Join a steel column to a 15 mm aluminium machine table so that it can be taken off and put back square; x runs from the column's middle and y backwards from its front face. The column's 20 mm front plate has M8 threads in its lower end at x ±40, y 10, and its two 12 mm side ribs have M6 threads at x ±69, y 50 and 95; the table offers M8 threads at x ±85, y 10 and 120, two 6 mm dowels standing 8 mm proud at x ±85, y 65, and a 50 mm cable hole at x 0, y 75. In a crash the column pulls up with 4.7 kN at each front table screw; 200 are needed a year, for indoor use.

The column is screwed on from below and must still stand flat on the table, so the foot has to swallow its own screw heads. That sets the thickness. I mill it from S235 plate, 190 x 146 x 16 mm, and powder coat it, with the underside, the column's seat, the screws' seats and both dowel holes masked. A coat of 0.06 mm would narrow the 6.03 mm round hole to 5.91 mm and keep its dowel out; under the column and the screw heads it would creep, and the screws would lose their grip. The M8 heads sink 9 mm and leave 7 mm of steel under them. These screws stand closer to the edge that the column tips about than the table screws do, and take up to 5.8 kN each in a crash. That shears the floor at 5,800 / (π × 13 × 7) = 20 MPa.

The foot is wider than the column, so the four table screws can be reached from above at either side.

One dowel enters a close round hole and fixes the place. The other enters a slot, 8 mm long, which fixes only the angle. Two round holes would jam on any error in their spacing.

A 50 mm hole continues the table's cable hole, behind the front plate and between the ribs.

CAD program (build123d, mm):

```python
"""Column foot. Here y runs from the table's front edge, so the column's front face is at y = 740; the underside is z = 0."""

from build123d import *

Z = Vector(0, 0, 1)
SIDES = (-1, 1)
CLEAR = {3: 3.4, 4: 4.5, 5: 5.5, 6: 6.6, 8: 9}
COUNTERBORE = {4: 7.5, 5: 9.5, 6: 11, 8: 14}
DOWEL_SLIP = 0.03
COLUMN_Y = 740
COLUMN_W = 150
COLUMN_T = 20
CHEEK_T = 12
PLINTH, PLINTH_Y, PLINTH_SCREWS = (190, 146, 16), 805, (170, 110)
COLUMN_FOOT_X, CHEEK_FOOT_Y = 40, (790, 835)  # screws from below
COLUMN_DUCT, DUCT_D = (0, 815), 50


def corners(w, h, x=0, y=0):
    return [(x + i * w / 2, y + j * h / 2) for i in SIDES for j in SIDES]


def on_z(z, points):
    return [(x, y, z) for x, y in points]


def boss(spots, way, d, length, mode=Mode.ADD):
    with Locations(*[Plane(spot, z_dir=way) for spot in spots]):
        Cylinder(d / 2, length, align=(Align.CENTER, Align.CENTER, Align.MIN), mode=mode)


def drill(spots, way, d, depth):
    boss(spots, way, d, depth, Mode.SUBTRACT)


def counterbore(spots, way, m, depth, sink):
    drill(spots, way, CLEAR[m], depth)
    drill(spots, way, COUNTERBORE[m], sink)


PLINTH_DOWELS = [(s * PLINTH_SCREWS[0] / 2, PLINTH_Y) for s in SIDES]

x = (COLUMN_W - CHEEK_T) / 2
with BuildPart() as foot:
    with BuildSketch():
        with Locations((0, PLINTH_Y)):
            RectangleRounded(*PLINTH[:2], 3)
        with Locations(PLINTH_DOWELS[0]):  # one dowel locates, the other only clocks
            SlotOverall(8, 6 + DOWEL_SLIP, mode=Mode.SUBTRACT)
    extrude(amount=PLINTH[2])
    drill(on_z(0, corners(*PLINTH_SCREWS, y=PLINTH_Y)), Z, CLEAR[8], PLINTH[2])
    drill(on_z(0, PLINTH_DOWELS[1:]), Z, 6 + DOWEL_SLIP, PLINTH[2])
    drill(on_z(0, [COLUMN_DUCT]), Z, DUCT_D, PLINTH[2])
    counterbore([(s * COLUMN_FOOT_X, COLUMN_Y + COLUMN_T / 2, 0) for s in SIDES], Z, 8, PLINTH[2], 9)
    counterbore([(s * x, y, 0) for s in SIDES for y in CHEEK_FOOT_Y], Z, 6, PLINTH[2], 7)

result = foot.part
```
